A finger guard over a fan inlet has ten concentric rings of 2 mm wire, 33 to 249 mm in diameter, which are welded on top of a cross made of two of these pieces. The guard is held by four M4 screws with 12 mm washers under their heads, 90 degrees apart on a 282 mm circle in a flat face, and after welding its fixing points may be up to 1 mm out. All rings must lie in one plane, no opening may pass a 12 mm finger, air goes by at 12 m/s, the guard is in view and wiped with alcohol, and 4,000 pieces are needed a year.

Two straight wires can't cross in one plane: one would ride over the other, and the rings would rest on only two arms. Each piece is therefore a vee with its legs at 90 degrees, and two vees lie back to back. The corner is bent to about 4 mm on the wire's centre line, which makes the two just touch on the axis, where they are welded.

The wire is hard-drawn 304 stainless, 3.3 mm thick, bent on a wire machine and electropolished after welding. Between two legs and the smallest ring the largest free circle is 10.9 mm.

Each leg ends in an eye bent from the same wire, so no lug has to be welded on. A short neck bend brings the eye's centre onto the leg's line. The eye is 6.1 mm inside, which gives an M4 screw the 1 mm of float each way that the welded guard needs. The top of the eye's wire runs on a 9.4 mm circle: the 12 mm washer covers it even at full float, while a bare 8 mm screw head would rest on the wire's inner slope and, at full float, miss the wire on one side.

CAD program (build123d, mm):

```python
"""Guard spoke."""

from math import radians, sin, sqrt
from build123d import *

SPOKE_WIRE = 3.3
LOOP_R = 4.7
LOOP_NECK = 60
LOOP_TURN = 290
GUARD_PCD = 282
VEE_R = SPOKE_WIRE / 2 / (sqrt(2) - 1)  # the two vees touch in the middle
SPOKE_REACH = GUARD_PCD / 2 - 2 * LOOP_R * sin(radians(LOOP_NECK))


def spoke_path():
    """A vee with an eye at each end; two of them make the cross."""
    with BuildLine() as path:
        FilletPolyline((SPOKE_REACH, 0), (0, 0), (0, SPOKE_REACH), radius=VEE_R)
        for leg, hand in ((Vector(1, 0), 1), (Vector(0, 1), -1)):
            neck = JernArc(leg * SPOKE_REACH, leg, LOOP_R, -hand * LOOP_NECK)
            JernArc(neck @ 1, neck % 1, LOOP_R, hand * LOOP_TURN)
    return path.wire()


path = spoke_path()
with BuildPart() as spoke:
    with BuildSketch(path ^ 0):
        Circle(SPOKE_WIRE / 2)
    sweep(path=path)

result = spoke.part
```
